When the groomer's foot leaves the pedal of a lifting table, something must bring the pedal up again and hold it against its stop. That is this part's only job.

- The pedal hinges on a sleeve 10 mm in diameter. The free space along the sleeve, between the pedal's two ears, is 21 mm.
- At rest the tread's underside is 34 mm above the hinge axis. The fixed base is 14 mm below it, and flat to 16 mm ahead of it.
- The pedal swings 28 degrees.
- Return torque at least 750 N mm at rest. At full swing the part may add no more than 30 N to the foot force, 65 mm ahead of the hinge.
- Splashed by dirty water; pressed many times a day.
- 2,000 a year.

A torsion spring round the hinge sleeve needs no extra anchor: one leg pushes up on the tread, the other down on the base. Stainless spring wire, grade 301, stands the water without a coating.

The wire is 2.5 mm, coiled at 14 mm mean diameter with 6.32 turns. The 11.5 mm bore clears the sleeve, also when the coil tightens. At 2.8 mm pitch the coil is 20.2 mm long in the 21 mm space.

The leg to the tread slopes at 45 degrees and is about 40 mm long; the one to the base slopes at 20 degrees and is 18.3 mm long. The rate is about 1,225 N mm per radian. Fitted with 40 degrees of twist it gives 855 N mm; after 28 degrees more, 1,450 N mm, or 22 N at the foot.

Stress at the coil's inside is then 32 x 1,450 / (π x 2.5³) x 1.15 = 1,090 MPa, which calls for hard spring wire.

The short leg bears 14 mm ahead of the hinge axis, on the flat of the base. At 45 degrees, like the other, it does not hold. Its tip then meets the base only 2.3 mm ahead of the hinge axis and reaches 14.2 mm from that axis, 0.2 mm more than the base's depth, while the coil has 0.75 mm of play on the sleeve. Such a leg slips through under the hinge, and the pedal is not returned. The legs stand 65 degrees apart when fitted, so the spring must be wound with them 105 degrees apart.

The model, in FreeCAD:

```python
"""Pedal spring as fitted at rest, already twisted by its 40 degrees. The hinge is the z axis; the leg to the tread points along -y."""

from math import cos, radians, sin
import FreeCAD as App
import Part
from FreeCAD import Vector

PEDAL_Z = 14
BRACKET_H = 48
COIL_WIRE, COIL_R, COIL_PITCH, COIL_TURNS = 2.5, 7, 2.8, 6
COIL_UP = 45
COIL_DOWN = 20  # shallow, so that the leg bears well ahead of the hinge
COIL_ANGLE = 360 * COIL_TURNS + 180 - COIL_UP - COIL_DOWN


def coil_legs():
    """Lengths of the torsion spring's legs: up to the tread, and down to the base."""
    return [(reach - (COIL_R + COIL_WIRE / 2) * cos(radians(a))) / sin(radians(a))
            for reach, a in ((BRACKET_H - PEDAL_Z, COIL_UP), (PEDAL_Z, COIL_DOWN))]


def coil_path():
    coil = Part.makeHelix(COIL_PITCH, COIL_PITCH * COIL_ANGLE / 360, COIL_R).Edges[0]
    upper, lower = coil_legs()
    start, end = coil.valueAt(coil.FirstParameter), coil.valueAt(coil.LastParameter)
    a = radians(COIL_ANGLE)
    return Part.Wire([
        Part.makeLine(start - Vector(0, upper, 0), start),
        coil,
        Part.makeLine(end, end + Vector(-lower * sin(a), lower * cos(a), 0)),
    ])


path = coil_path()
d = COIL_WIRE

profile = Part.Wire(Part.makeCircle(d / 2, Vector(COIL_R, -coil_legs()[0], 0), Vector(0, 1, 0)))
result = path.makePipeShell([profile], True, True)  # solid, Frenet
Part.show(result)
```
